- Rear housing of a robot claw's roll drive. It joins the claw to the wrist.
- Datum: the roll axis; z runs forward from the wrist's pitch axis, x to the left, y up.
- Pitch arm: its face is at z = 14, with M5 threads at x = −37.5, y = −9 and −31.
- Front housing: meets it at z = 26. It is 48 mm wide, with M3 threads at x = ±18.5, y = −18.5 and 19.
- Spindle bearing: 32 mm outside, 10 wide, flush with z = 26.
- Grip tube: 30 mm outside, enters from behind, front end at z = 14. It has two M3 threads at z = 9, one on the left and one underneath.
- Roll motor: 32 mm, with a 16 mm pilot and four M3 threads on a 13 mm radius. Its axis is at y = 33, its face at z = 18.
- Loads: 20 N m of pitch. Gripping pushes the bearing back and the tube forward with 1,740 N each.
- Rain; 30 a year.

The two grip forces meet head on, so I let them cancel inside this piece. The bearing's seat is bored from the front and the tube's from behind, with a 2 mm shoulder of 27 mm bore between them. With its edge chamfered, the tube bears on about 95 mm² of it, which is 18 MPa in plain compression, and none of that force reaches the screws.

The body is 22 mm thick, from z = 4 to 26, milled from 6061 from both sides with the seats bored. Its outline rises round the motor, whose pocket leaves an 8 mm floor for the four sunk M3 heads.

A 12 mm thick tab reaches right to the pitch arm and lies against its face. At 20 N m the upper M5 screw pulls with about 680 N, taking the arm's lower edge, 17 mm below its middle, as the pivot.

Two M3 screws from the side and from below keep the tube from turning. An M4 thread on the left takes an accessory.

The model, in build123d:

```python
"""Roll back."""

import math
from build123d import *

PITCH_ARM_Y = 24
PITCH_ARM_W = 17
PITCH_ARM_BOLT = 11
GEARMOTOR_D = 32
GEARMOTOR_BOLT_R = 13
CLAW_Y, CLAW_RISE = 70, 20
BACK_X = 4
SPLIT_X = 26
ROLL_HALF = 24
ROLL_TOP_R = 19
ROLL_MOTOR_X = 18
ROLL_GEAR_TEETH = 40
ROLL_PINION_TEETH = 26
ROLL_CENTRES = (ROLL_GEAR_TEETH + ROLL_PINION_TEETH) / 2  # module 1
ROLL_BOLTS = [(x, y) for x in (-18.5, 18.5) for y in (-18.5, 19)]
GRIP_TUBE_D = 30
GRIP_TUBE_X = (-88, 14)
PITCH = {3: 0.5, 4: 0.7, 5: 0.8, 6: 1, 8: 1.25}
CLEAR = {3: 3.4, 4: 4.5, 5: 5.5, 6: 6.6, 8: 9}
TAP_DRILL = {3: 2.5, 4: 3.3, 5: 4.2, 6: 5, 8: 6.8}
CAP_HEAD = {3: 5.5, 4: 7, 5: 8.5, 6: 10}
BEARINGS = {"6002": (15, 32, 9), "6902": (15, 28, 7), "6802": (15, 24, 5), "6901": (12, 24, 6), "6804": (20, 32, 7),
            "6706": (30, 37, 4), "3804": (20, 32, 10), "3902": (15, 28, 10), "30/8": (8, 22, 11)}
X, Y, Z = Vector(1, 0, 0), Vector(0, 1, 0), Vector(0, 0, 1)
SIDES = (-1, 1)


def polar(r, angle):
    return r * math.cos(math.radians(angle)), r * math.sin(math.radians(angle))


def ring_of(r, count, first=0):
    return [polar(r, first + 360 * k / count) for k in range(count)]


def lifted(points, z):
    return [(x, y, z) for x, y in points]


def at(point, axis=Z, across=None):
    """The place at a point, with its z along an axis and its x across it."""
    return Location(Plane(point, x_dir=across or (Y if abs(Vector(axis).X) > 0.9 else X), z_dir=axis))


def spun(outline):
    """The solid that an outline of (radius, z) sweeps about z."""
    return Solid.revolve(Face(Wire.make_polygon([(r, 0, z) for r, z in outline])), 360, Axis.Z)


def stepped(start, *steps, bore=0):
    """The outline of a shaft from z = start: each step is (diameter, z of its end)."""
    outline, z = [(bore / 2, start)], start
    for d, end in steps:
        outline, z = outline + [(d / 2, z), (d / 2, end)], end
    return outline + [(bore / 2, z)]


def holes(points, axis, *steps, sink=0):
    """Holes that open toward an axis: each step is (diameter, depth of its floor); sink is the diameter of a 90 degree mouth."""
    outline = stepped(0, *[(d, -depth) for d, depth in steps])
    if sink:
        outline[1:2] = [(sink / 2, 0), (steps[0][0] / 2, (steps[0][0] - sink) / 2)]
    cutter = spun(outline)
    add([cutter.moved(at(p, axis)) for p in points], mode=Mode.SUBTRACT)


def clear(points, axis, m, depth):
    holes(points, axis, (CLEAR[m], depth))


def counterbored(points, axis, m, depth, head):
    holes(points, axis, (CAP_HEAD[m] + 0.5, head), (CLEAR[m], depth))


def tapped(points, axis, m, depth, through=False):
    """Threads at their major diameter; a blind one is drilled three pitches deeper."""
    holes(points, axis, (m, depth), *([] if through else [(TAP_DRILL[m], depth + 3 * PITCH[m])]))


GEARMOTOR_BOLTS = ring_of(GEARMOTOR_BOLT_R, 4, 45)
CLAW_CAP = (ROLL_HALF, -13, 15)  # the M4 thread for an accessory on the claw's left
ARM_BOLTS = [(PITCH_ARM_Y + PITCH_ARM_W / 2 - CLAW_Y, s * PITCH_ARM_BOLT - CLAW_RISE) for s in SIDES]
ROLL_THRUST_W = BEARINGS["3804"][2]
GRIP_TUBE_BOLT_X = BACK_X + 5


def roll_outline(z0, z1):
    with BuildSketch(Plane.XY.offset(z0)) as outline:
        with Locations((0, -1)):
            RectangleRounded(2 * ROLL_HALF, 2 * ROLL_HALF - 2, 6)
        Polygon((-ROLL_HALF, 0), (ROLL_HALF, 0), (ROLL_HALF, 22), (ROLL_TOP_R - 1.7, ROLL_CENTRES + 7.8), (1.7 - ROLL_TOP_R, ROLL_CENTRES + 7.8), (-ROLL_HALF, 22), align=None)
        with Locations((0, ROLL_CENTRES)):
            Circle(ROLL_TOP_R)
    extrude(outline.sketch, amount=z1 - z0)


with BuildPart() as back:
    roll_outline(BACK_X, SPLIT_X)
    with BuildSketch(Plane.XY.offset(14)) as tab:
        with Locations((PITCH_ARM_Y - CLAW_Y, -CLAW_RISE)):
            RectangleRounded(30, 34, 4, align=(Align.MIN, Align.CENTER))
        Rectangle(2 * ROLL_HALF, 34)
        Rectangle(36, 2 * ROLL_HALF)
        fillet([tab.vertices().sort_by_distance((*corner, 0))[0] for corner in ((-ROLL_HALF, 17 - CLAW_RISE), (-16, -ROLL_HALF))], 3.2)
    extrude(amount=SPLIT_X - 14)
    holes([(0, 0, SPLIT_X)], Z, (32, ROLL_THRUST_W), (27, SPLIT_X - BACK_X), sink=33)
    holes([(0, 0, BACK_X)], -Z, (GRIP_TUBE_D, GRIP_TUBE_X[1] - BACK_X), sink=GRIP_TUBE_D + 1)
    holes([(0, ROLL_CENTRES, BACK_X)], -Z, (GEARMOTOR_D + 0.3, ROLL_MOTOR_X - BACK_X), (16.1, SPLIT_X - BACK_X))
    counterbored([(x, y + ROLL_CENTRES, SPLIT_X) for x, y in GEARMOTOR_BOLTS], Z, 3, SPLIT_X - ROLL_MOTOR_X, 3.5)
    clear(lifted(ROLL_BOLTS, BACK_X), -Z, 3, SPLIT_X - BACK_X)
    clear(lifted(ARM_BOLTS, SPLIT_X), Z, 5, SPLIT_X - 14)
    clear([(ROLL_HALF, 0, GRIP_TUBE_BOLT_X)], X, 3, 10)
    clear([(0, -ROLL_HALF, GRIP_TUBE_BOLT_X)], -Y, 3, 10)
    tapped([CLAW_CAP], X, 4, 9)

result = back.part
```
